Under the pilot's feet, a sloping floor closes the nose of a small multicopter. Distances here run down the slope from the foremost cross tube. More tubes support it at 80, 220, 430 and 620 mm. The posts at the frame's sides leave a width of about 485 mm at 40 mm, growing to 655 mm at 650 mm. A battery is held by M8 screws 195 mm each side of the middle, at 80 and 220 mm, and its 30 mm relief vent blows down at 150 mm, 150 mm to one side. A footrest with M5 screws, 150 mm each side and in two rows 70 mm apart, must fit in two positions, one 70 mm behind the other. Long screwdrivers pass upward 236 mm each side, at 46 and 134 mm. The cockpit's 1.5 mm aluminium floor laps onto the rear end, and three rivets, one in the middle and one 240 mm each side, hold both to the tube at 620 mm. An 80 kg pilot may stand anywhere on it. The need is 30 a year.

The longest gap between tubes is 210 mm. A pilot's 800 N in its middle bends the panel by 42 N m. Spread over 300 mm of width, 6 mm plywood sees 23 MPa, which sound plywood can bear. It is also lighter than 2 mm aluminium sheet and, with its face grain running down the slope, about four times as stiff, so it feels firmer underfoot.

The panel is laser-cut flat as a tapered shape 610 mm long and varnished against wet shoes. It keeps about 3 mm from the posts on each side. Three rows of footrest holes, at 395, 465 and 535 mm, give both positions, since the footrest uses two neighbouring rows at a time. The first two rows straddle the tube at 430 mm, so the screws miss it.

Round bites of 36 mm at the edges let the screwdrivers through. Their centres lie 242 mm each side, 6 mm outside the screwdrivers, which leaves about 12 mm from a screwdriver's axis to the wood. The vent has a 36 mm hole, and three rivet holes at 620 mm fix the rear end to its tube.

The part in build123d (millimetres):

```python
"""Nose floor."""

import math
from collections import namedtuple
from build123d import *

RAIL_D = 30
TUBE_D = 25
BODY_X = 345
NOSE_X = 250
END_Y = 1170
FRONT_BEND_Y = -520
REAR_BEND_Y = 565
NOSE_LOW_Z = 465
BELLY_Z = 272
NOSE_PACK_AT, FOOTREST_TUBE_AT, HEEL_TUBE_AT = 150, 430, 620  # along the nose floor
SCREW_HOLE_D = 4.5
PLY_T, PLY_ENDS, PLY_NOTCH_D = 6, (40, 650), 36  # its ends, along the nose floor; a driver passes the notches
FLOOR_RIVET_XS = (-240, 0, 240)
FOOTREST_BOLT_X = 150
FOOTREST_STEP = 70
K_FACTOR = 0.38
ROTOR_Y = 1080
CLAMP_BOLT_Y = 42
CLAMP_INSET = 27  # so that a straight driver passes the lower rail
PACK_BOLT_X = 70
PACK_BOLT_Y = 195
RELIEF_AT = (0, 150)
RELIEF_HOLE_D = 36
X = Vector(1, 0, 0)
Z = Vector(0, 0, 1)
TAPER = (BODY_X - NOSE_X) / (END_Y + FRONT_BEND_Y)
CLEARANCE = {3: 3.4, 4: 4.5, 5: 5.5, 6: 6.6, 8: 9}


def holes(points, d):
    with Locations(*points):
        Circle(d / 2, mode=Mode.SUBTRACT)


def corners(x, y):
    return [(a * x, b * y) for a in (-1, 1) for b in (-1, 1)]


def outline(points, mode=Mode.ADD):
    """A polygon, whichever way round its points run."""
    area = sum(a[0] * b[1] - a[1] * b[0] for a, b in zip(points, [*points[1:], points[0]]))
    return Polygon(*(points if area > 0 else points[::-1]), align=None, mode=mode)


Sheet = namedtuple("Sheet", "blank thickness bends", defaults=[()])


def allowance(angle, radius, thickness):
    return math.radians(abs(angle)) * (radius + K_FACTOR * thickness)


def half_width(y):
    return BODY_X - TAPER * max(0, FRONT_BEND_Y - y, y - REAR_BEND_Y)


NOSE_WAY = Vector(0, END_Y + FRONT_BEND_Y, BELLY_Z - NOSE_LOW_Z).normalized()
NOSE_FLOOR = Plane((0, -END_Y, NOSE_LOW_Z), X, X.cross(NOSE_WAY)).offset(TUBE_D / 2)


def clamp_x(y):
    return half_width(y) - CLAMP_INSET


FOOTREST_ROWS = [FOOTREST_TUBE_AT + FOOTREST_STEP * (k - 0.5) for k in range(3)]
NOSE_PACK = Pos(0, NOSE_PACK_AT, PLY_T) * Rot(0, 0, 90)


def pack_holes(place):
    """What a floor lets through under a pack: four bolts and the relief vent."""
    for points, d in ((corners(PACK_BOLT_X, PACK_BOLT_Y), CLEARANCE[8]), ([RELIEF_AT], RELIEF_HOLE_D)):
        holes([tuple((place * Pos(*p)).position)[:2] for p in points], d)


def nose_floor_sheet():
    edge = lambda s: half_width(-END_Y + NOSE_WAY.Y * s) - RAIL_D / 2 - 1
    front, back = PLY_ENDS
    under_screws = [(-ROTOR_Y + y - NOSE_FLOOR.origin.Y) / NOSE_WAY.Y for y in (-CLAMP_BOLT_Y, CLAMP_BOLT_Y)]
    with BuildSketch() as blank:
        outline([(-edge(front), front), (edge(front), front), (edge(back), back), (-edge(back), back)])
        fillet(blank.vertices().sort_by(Axis.Y)[-2:], 10)
        holes([(side * (clamp_x(-ROTOR_Y) + 6), s) for side in (-1, 1) for s in under_screws], PLY_NOTCH_D)
        pack_holes(NOSE_PACK)
        holes([(x, HEEL_TUBE_AT) for x in FLOOR_RIVET_XS], SCREW_HOLE_D)
        holes([(x, s) for x in (-FOOTREST_BOLT_X, FOOTREST_BOLT_X) for s in FOOTREST_ROWS], CLEARANCE[5])
    return Sheet(blank.sketch, PLY_T)


sheet = nose_floor_sheet()

with BuildPart() as part:
    extrude(sheet.blank, amount=sheet.thickness, dir=Z)
    for bend in sheet.bends:
        out, width = Vector(bend.out), allowance(bend.angle, bend.radius, sheet.thickness)
        root = Vector(bend.at) - out * width / 2
        flange = split(part.part, Plane(root + out * width, z_dir=out), mode=Mode.PRIVATE)
        split(bisect_by=Plane(root, z_dir=out), keep=Keep.BOTTOM)
        axis = Axis(root + Z * (sheet.thickness + bend.radius if bend.angle > 0 else -bend.radius),
                    out.cross(Z) * math.copysign(1, bend.angle))
        revolve(part.faces().filter_by(lambda f: abs((f.center() - root).dot(out)) < 1e-4 and f.normal_at().dot(out) > 0.999), axis,
                abs(bend.angle))
        add(flange.translate(-out * width).rotate(axis, abs(bend.angle)))

result = part.part
```
